A robot cleaner's brush drive sits in an open tub, and this part closes it. It also holds the outer ends of two shafts. Places are (y, z) in mm from the roller's axis; depth runs outward from the tub's rim.

1. The rim wraps three circles: radius 14.2 at (0, 0), 12.3 at (-7, 32.8) and 13.6 at (-19, 32.8). Its wall is 1.8 thick.
2. Pilot holes for 2.2 screws at (-18.6, 2), (6, 38) and (15.4, 3), in bosses 5.2 across.
3. At (0, 0): a bronze bush, 8 outside and 3 long, starting 0.3 inside the rim. The shaft in it ends at depth 2.
4. At (-7, 32.8): a 2 mm steel pin that ends at depth 1.8.
5. About 15 N across each shaft end at worst.
6. The chassis wall stands 7 away. Inside the tub, a gear and a pulley end 0.5 short of the rim.
7. Hair and dust stay out. 60,000 a year.

Both shafts run true only if this cover sits in the same place each time it is fitted. A spigot 0.3 high on its inner face drops inside the tub's wall with 0.15 to spare and brings it near its place before the three screws go in; it stops 0.2 short of the gear and the pulley. The screws have 0.1 round them in their 2.4 holes, so they, not the spigot, set the final place, to about 0.1. Over the 10 mm or more between a shaft's two seats that is about half a degree. The cover can also turn in its holes, which lie 22 from the point midway between them: 0.1 there moves the two seats, 33.5 apart, by 0.15 against each other, and the shafts can stand about 0.8 degrees out of parallel. A belt joins them, and it then runs to one side and wears its edge. So a nest must hold cover and tub flush while the screws are driven, which is easy, as both have the same outline; a step of 0.03 leaves about a third of a degree.

The plate is 2 thick, in glass-filled nylon, stiff enough for 15 N at each shaft. Two seats need more depth than that, so they stand out as bosses: 12 across for the bush, to 3.9 from the inner face, and 5 across for the pin, to 3.2. Both are blind, which keeps hair out and grease in, and both stay well short of the chassis wall.

The bush presses into a 7.93 bore. The pin's bore is 2.02 wide and 0.25 deeper than the pin reaches, so the cover closes on the rim and never on the pin.

CAD program (CadQuery, mm):

```python
"""Drive cover. It meets the tub's rim at x = 0, and depth runs toward -x."""

from math import acos, atan2, cos, hypot, pi, radians, sin, tan
import cadquery as cq

THIN = 2
DRAFT = 0.6
LEAD_IN = 0.3
SMALL_CLEAR = 2.4
SMALL_BOSS = 4.8
GEAR_PIN = 2
BUSH = (6, 8, 3)
DRIVE_STAGE = (0.5, 12, 36)
IDLER_AT = (-7, 32.8)
DRIVE_MOTOR_AT = (IDLER_AT[0] - DRIVE_STAGE[0] * sum(DRIVE_STAGE[1:]) / 2, IDLER_AT[1])
DRIVE_SCREWS = [(-18.6, 2), (6, 38), (15.4, 3)]
LIP = 0.3


def around(*circles):
    """The outline of a belt laid round circles (x, y, r), given counter-clockwise."""
    normals = [
        atan2(b[1] - a[1], b[0] - a[0]) - acos((a[2] - b[2]) / hypot(b[0] - a[0], b[1] - a[1]))
        for a, b in zip(circles, circles[1:] + circles[:1])
    ]
    on = lambda c, a: (c[0] + c[2] * cos(a), c[1] + c[2] * sin(a))
    outline = cq.Workplane("YZ")
    for k, circle in enumerate(circles):
        start, end = normals[k - 1], normals[k]
        first = on(circle, start)
        outline = outline.lineTo(*first) if k else outline.moveTo(*first)
        middle = on(circle, start + (end - start) % (2 * pi) / 2)
        outline = outline.threePointArc(middle, on(circle, end))
    return outline.close()


def post(at, d, a, b):
    """A round boss, d across at a, that narrows toward b by the draft."""
    height = a - b
    return cq.Workplane(
        obj=cq.Solid.makeCone(
            d / 2,
            d / 2 - height * tan(radians(DRAFT)),
            height,
            pnt=cq.Vector(a, *at),
            dir=cq.Vector(-1, 0, 0),
        )
    )


def holes(places, d, mouth, floor):
    return cq.Workplane("YZ", origin=(mouth, 0, 0)).pushPoints(places).circle(d / 2).extrude(floor - mouth)


ORIGIN = (0, 0)


def drive_outline(inset=0):
    return around((0, 0, 14.2 - inset), (*IDLER_AT, 12.3 - inset), (*DRIVE_MOTOR_AT, 13.6 - inset))


cover = (
    drive_outline().extrude(-THIN)
    .union(cq.Workplane("YZ").pushPoints(DRIVE_SCREWS).circle((SMALL_BOSS + 0.4) / 2).extrude(-THIN))
    .union(drive_outline(1.95).extrude(LIP))
    .union(post(ORIGIN, BUSH[1] + 4, -THIN, -BUSH[2] - 0.9))
    .union(post(IDLER_AT, 5, -THIN, -3.2))
    .cut(holes(DRIVE_SCREWS, SMALL_CLEAR, 1, -THIN - 1))
    .cut(holes([IDLER_AT], GEAR_PIN + 0.02, LIP, -2.05))
    .cut(holes([ORIGIN], BUSH[1] - 0.07, LIP, LIP - BUSH[2]))
)

# Lead-ins at the mouths of the pin and bush bores
cover = (
    cover.faces(">X")
    .edges("%CIRCLE")
    .filter(lambda e: e.radius() < BUSH[1] / 2)
    .chamfer(LEAD_IN)
)

result = cover
```
